In a one-way clutch, a small spring has to keep each roller pressed into its wedge. This part goes between the two.

The roller is 7 mm in diameter and 10 mm long, and should be pushed evenly along its length. Behind it is a slot 4 mm wide with 1 mm corner radii, whose end is 9.3 mm from the centre of the seated roller. Flat covers close the slot, 10.4 mm apart.

The coil spring is 2.5 mm across and 4.3 mm long when fitted, where it gives 2.8 N; it goes solid at 2.4 mm. It bears on the slot's end. The roller must be able to back off 0.6 mm, and then this part has to stop it before the spring goes solid.

Everything runs in grease. Assemblers put spring and part in together by hand, so the spring mustn't jump out. There are six to a clutch: 300,000 a year.

I make it a fork. Its back, 10 mm long, pushes the whole roller; its two legs enclose the spring in a 3 mm gap and keep it at the middle during assembly.

The floor is 1.5 mm thick, which leaves the spring its 4.3 mm. The fork is 5.2 mm long overall, so its legs reach the slot's end after 0.6 mm, with the spring at 3.7 mm and well short of solid.

At 3.8 mm thick it slides in the 4 mm slot. The toes are chamfered by 1 mm: square ones would meet the slot's corner radii about 0.56 mm early and use up nearly all the travel. Chamfers of 0.7 mm would leave the toes 2.4 mm wide where the slot's end is flat for only 2 mm, so they would touch the radii 0.02 mm early, or 0.05 mm with the fork against one wall, and the roller would fall that much short of its 0.6 mm. At 1 mm the toes are 1.8 mm wide and land on the flat, even with the fork against one wall.

At 300,000 a year a pressing die pays. The fork is one outline, pressed through its thickness, then sintered, hardened, tumbled and oiled. The toe chamfers end in a 0.2 mm flat, which spares the punches a feather edge.

The part in OpenSCAD (millimetres):

```openscad
// Plunger. A fork round the spring: its back pushes the roller's whole length, and its legs stop on the slot's end.
//
// z = 0 is the back's face, 3.5 mm from the centre of the seated roller; the legs point up, away from the roller.

$fn = 96;

BREAK = 0.3; // chamfer or radius of small edges
ROLLER_L = 10;
RELEASE = 0.6; // how far a roller can back off
SLOT_W = 4;
SPRING_D = 2.5;
SPRING_L = 4.3;
PLUNGER_T = SLOT_W - 0.2;
PLUNGER_FLOOR = 1.5;
PLUNGER_GAP = SPRING_D + 0.5;
TOE_CHAMFER = 1; // the toes clear the slot's corner radii, even with the fork against one wall
TOE_LAND = 0.2;
PLUNGER_L = PLUNGER_FLOOR + SPRING_L - RELEASE;
eps = 0.01;

// rectangle with rounded corners, standing on the x axis
module rounded(width, height) {
    offset(r = BREAK)
        offset(delta = -BREAK)
            translate([-width / 2, 0])
                square([width, height]);
}

// front view: x across the legs, y up
module fork() {
    difference() {
        rounded(ROLLER_L, PLUNGER_L);
        translate([0, PLUNGER_FLOOR])
            rounded(PLUNGER_GAP, PLUNGER_L);
    }
}

// side view: x across the thickness, y up; the fork bounds its top and bottom
module toe() {
    side = PLUNGER_T / 2;
    land = side - TOE_CHAMFER;
    shoulder = PLUNGER_L - TOE_LAND;
    polygon([
        [-side, -eps],
        [side, -eps],
        [side, shoulder - TOE_CHAMFER],
        [land, shoulder],
        [land, PLUNGER_L + eps],
        [-land, PLUNGER_L + eps],
        [-land, shoulder],
        [-side, shoulder - TOE_CHAMFER]
    ]);
}

module plunger() {
    intersection() {
        rotate([90, 0, 0])
            linear_extrude(2 * PLUNGER_T, center = true)
                fork();
        rotate([90, 0, 90])
            linear_extrude(ROLLER_L + 2 * eps, center = true)
                toe();
    }
}

plunger();
```
